Each of the twelve tip holders in our pipette, of which all but the first slide, needs a pin for the spacing links to turn on. Take the face of the holder's boss as datum.

Below it, the PEEK boss is 3 mm across and has a hole 1.58 mm wide and 2.12 mm deep, in which the pin must stay fixed. Above it lie two stainless links, each 0.46 mm thick with a reamed 2.00 mm hole; the first and last holders carry only one. The links must turn freely, with about 0.03 mm free at each face, and with as little sideways play as will still run, since that play shifts the tips. Fixed forks pass 1.58 mm above the datum as the holders slide.

The pin carries only the few newtons that move the holders. It runs dry and goes through the autoclave at 121 °C. With twelve in a pipette, we need 24,000 a year.

Sideways play at this pin goes straight into tip position, so the bearing diameter is the size to control. At 24,000 a year I cold-head the pin from brass and grind only its shoulder. Brass forms easily, stands 121 °C and runs dry on stainless links, where a stainless pin could gall.

The shoulder is 1.99 mm and leaves 0.01 mm in the reamed holes. It is 1.01 mm long: two links take 0.92 mm, and the other 0.09 mm gives 0.03 mm at each of three faces. Because it is wider than the boss's hole, it stops on the boss, and pressing harder cannot pinch the links. On the first and last holders the single link has 0.55 mm free, but its rivets to the next links keep it in its plane.

The tenon is headed to 1.6 mm for a 1.58 mm hole, which alone gives a press of only 0.02 mm. It goes in 2 mm and ends 0.12 mm above the bottom, so the shoulder seats first. Its end is chamfered 0.2 mm to start straight. Smooth, it could work loose: the headed tenon and the moulded hole can each be 0.02 mm off, and PEEK relaxes at 121 °C. So the tenon has a straight knurl of 24 ridges, rolled to 1.66 mm over its crests along the 1.5 mm behind the chamfer. Over the crests the press is 0.08 mm on the diameter, and still 0.04 mm when both sizes are off the wrong way. They bed in the PEEK and keep the pin from turning even as it relaxes, and the PEEK closes in behind them on the plain 0.3 mm under the shoulder, which helps to hold the pin in.

The head, 2.8 mm across, overlaps the link by 0.4 mm all round. At 0.4 mm thick it ends 1.41 mm above the boss, 0.17 mm clear of the forks.

The part in build123d (millimetres):

```python
"""Pivot pin. Its shoulder seats on the holder's boss and sets the links' end play.

z = 0 is the head's underside; the boss's face, the brief's datum, lies at z = -1.01.
"""

from math import radians, tan
from build123d import *

LINK_T = 0.46
LINK_HOLE = 2
LINK_GAP = 0.03
PIVOT_D = LINK_HOLE - 0.01  # ground shoulders run in reamed holes
PIVOT_HEAD = (2.8, 0.4)
TENON_D = 1.6
PIVOT_IN = 2
PIVOT_SHOULDER = 2 * LINK_T + 3 * LINK_GAP
KNURL_D, KNURL_L = 1.66, 1.5  # over its crests, and its length
KNURL_Z = 0.2 - PIVOT_SHOULDER - PIVOT_IN  # it starts behind the tenon's chamfer


def peg(x, y, d, z0, z1, draft=0, on=Plane.XY):
    """A round of diameter d at z0 that runs to z1, and narrows on the way by the draft."""
    foot, length = Plane(on.from_local_coords((x, y, z0)), z_dir=on.z_dir * (1 if z1 > z0 else -1)), abs(z1 - z0)
    return Solid.make_cone(d / 2, d / 2 - length * tan(radians(draft)), length, foot) if draft else Solid.make_cylinder(d / 2, length, foot)


def headed_pin(d, length, head):
    with BuildPart() as pin:
        add([peg(0, 0, head[0], 0, head[1]), peg(0, 0, d, 0, -length)])
        chamfer(pin.edges().group_by(Axis.Z)[0], 0.2)
    return pin.part


with BuildPart() as pin:
    add([headed_pin(TENON_D, PIVOT_SHOULDER + PIVOT_IN, PIVOT_HEAD), peg(0, 0, PIVOT_D, 0, -PIVOT_SHOULDER)])
    add(peg(0, 0, PIVOT_D, KNURL_Z, KNURL_Z + KNURL_L), mode=Mode.SUBTRACT)  # the knurl takes the place of this length
    with BuildSketch(Plane.XY.offset(KNURL_Z)):
        for k in range(4):  # four hexagons, each turned 15 degrees on, give 24 ridges
            RegularPolygon(KNURL_D / 2, 6, rotation=15 * k)
    extrude(amount=KNURL_L)

result = pin.part
```
